Please design the rear member of a load deck's frame, 100 a year.

It joins two side members, each 30 wide and 50 deep, that run forward at right angles. Their outer faces are 1,076 apart, and the frame's corners must be closed against water. A 3 mm deck sheet lies on top and is stitched to it from below.

A load's foot may stand anywhere along this edge with 1.23 kN.

A radio antenna mounts on the rear face at mid-length, centred in the depth. It has two M4 screws, one above the other, 22 apart. Nobody can reach behind that face once the frame is welded.

The member carries on the side members' section, so the corners can be mitred: 50 x 30 S235 tube with a 2 mm wall, 1,076 along its outer face and cut at 45 degrees at both ends. A mitre closes the tubes without end caps, and the joint is one weld all round.

The worst foot stands at mid-length. 1.23 kN over a clear span of 1,016 gives 311 N m if the ends are free to turn. On about 3,810 mm³ that is 82 MPa, well inside S235, so a thicker wall would only add mass.

A 2 mm wall is too thin to tap for M4, and there is no access for nuts. Two 6 mm holes, 11 above and below the middle, take blind rivet nuts set from outside. They sit near the neutral line, where they cost little strength.

The part in OpenSCAD (millimetres):

```openscad
// Deck rear tube.

$fn = 96;

ENDS = [-1, 1];
DECK_W = 1100;
DECK_LIP = 12;  // the sheet stands this far proud of its frame
// depth, width and wall of the deck's tubes
EDGE = 50;
EDGE_T = 30;
EDGE_WALL = 2;
EDGE_W = DECK_W - 2 * DECK_LIP;
ANTENNA_SCREWS = 22;
RIVET_NUT_D = 6;
eps = 0.1;

module rounded_rectangle(width, height, r) {
    offset(r = r)
        square([width - 2 * r, height - 2 * r], center = true);
}

module tube_section(width, height, wall) {
    difference() {
        rounded_rectangle(width, height, 2 * wall);
        rounded_rectangle(width - 2 * wall, height - 2 * wall, wall);
    }
}

// The tube's side view, in x and z, with 45 degree ends.
module mitred_envelope(length) {
    x = EDGE_T / 2 + eps;
    long = length / 2 + eps;
    short = length / 2 - EDGE_T - eps;
    rotate([90, 0, 0])
        linear_extrude(EDGE + 2 * eps, center = true)
            polygon([[-x, -long], [x, -short], [x, short], [-x, long]]);
}

// Mitred at both ends; its outer face looks to -x. outer: the holes in this wall, as [diameter, y, z].
module make_edge_tube(length, outer = []) {
    difference() {
        intersection() {
            linear_extrude(length + 4 * eps, center = true)
                tube_section(EDGE_T, EDGE, EDGE_WALL);
            mitred_envelope(length);
        }
        for (hole = outer)
            translate([-EDGE_T / 2 - eps, hole[1], hole[2]])
                rotate([0, 90, 0])
                    cylinder(d = hole[0], h = 2 * EDGE_WALL + eps);
    }
}

REAR_TUBE_HOLES = [for (end = ENDS) [RIVET_NUT_D, end * ANTENNA_SCREWS / 2, 0]];

make_edge_tube(EDGE_W, REAR_TUBE_HOLES);
```
